A battery trolley for greenhouses carries its charger on a cross beam beside the battery bay. This part holds the charger to the beam.

Datum: the middle of the charger's underside, at its back.
- Charger: 160 mm wide, 140 mm high, 50 mm deep, 1.8 kg. Its flanges take four M4 screws at 88 mm to each side, 25 and 115 mm up.
- Beam: a welded steel box section, painted after welding. Its vertical face is 90 mm high, and its top lies 10 mm above the datum.
- Batteries stand 44 mm behind that face, so nobody can hold a nut there.
- Jolts of 3 g in any direction; damp air.
- 40 a year.

The charger stands mostly above the beam, so the part must reach up from the beam's face and offer threads from the front. A flat plate does both. I cut it by laser from 4.76 mm S235, weld it to the beam and coat it with the frame.

It is 192 mm wide and runs from 50 mm below the datum to 140 mm above, which laps the beam by 60 mm. The four M4 holes are tapped through the plate. That gives nearly seven turns of thread, so no nuts are needed behind.

A window of 130 × 80 mm takes out 0.4 kg that carries nothing. The two legs beside it are 31 mm wide each. At 3 g the charger pulls with 53 N, half of it at the upper screws. At the window's lower edge, 85 mm below these, that makes 2.3 N m, or 10 MPa in the legs. Stiffness and thread depth set the thickness, not strength.

The part in build123d (millimetres):

```python
"""Charger plate.

x points from the beam to the charger, z up. The plate's back lies on the beam's face at x = 0; the brief's datum is at x = 4.76, on its front.
"""

from collections import namedtuple
from build123d import *

X = Vector(1, 0, 0)
SIDES = (-1, 1)  # near, far
UP = (Align.CENTER, Align.CENTER, Align.MIN)
COARSE = {3: 0.5, 4: 0.7, 5: 0.8, 6: 1, 8: 1.25, 10: 1.5, 12: 1.75, 14: 2}
STEEL_THICK = 4.76
CHARGER = (50, 160, 140)
BOX_LAP = 50
BOX_EAR = 25
UNIT_EAR = 8
Jig = namedtuple("Jig", "at along d depth kind pitch", defaults=("drill", None))  # kind: drill, blind, ream, tap or blind tap


def aim(at, along, across=None):
    """A place whose z axis points along."""
    return Location(Plane(origin=at, x_dir=across, z_dir=along))


def pierce(spots, along, d, depth):
    with Locations(*[aim(at, along) for at in spots]):
        Cylinder(d / 2, depth, align=UP, mode=Mode.SUBTRACT)


def drill(holes):
    """The holes that are drilled, reamed or tapped in a jig. A blind thread has three pitches of core hole under it."""
    for hole in holes:
        pierce([hole.at], hole.along, hole.d, hole.depth)
        if hole.kind == "blind tap":
            pitch = hole.pitch or COARSE[hole.d]
            pierce([hole.at], hole.along, hole.d - pitch, hole.depth + 3 * pitch)


def box_ears(size):
    """y, z of a hung box's four screws, from the middle of its underside."""
    return [(s * (size[1] / 2 + UNIT_EAR), z) for s in SIDES for z in (BOX_EAR, size[2] - BOX_EAR)]


def box_plate_holes(size):
    return [Jig((STEEL_THICK, y, z), -X, 4, STEEL_THICK, "tap") for y, z in box_ears(size)]


def box_plate(size):
    with BuildSketch(Plane.YZ) as outline:
        with Locations((0, (size[2] - BOX_LAP) / 2)):
            RectangleRounded(size[1] + 4 * UNIT_EAR, size[2] + BOX_LAP, 6)
        with Locations((0, size[2] / 2)):
            RectangleRounded(size[1] - 30, size[2] - 60, 10, mode=Mode.SUBTRACT)
    extrude(outline.sketch, STEEL_THICK)
    drill(box_plate_holes(size))


with BuildPart() as plate:
    box_plate(CHARGER)

result = plate.part
```
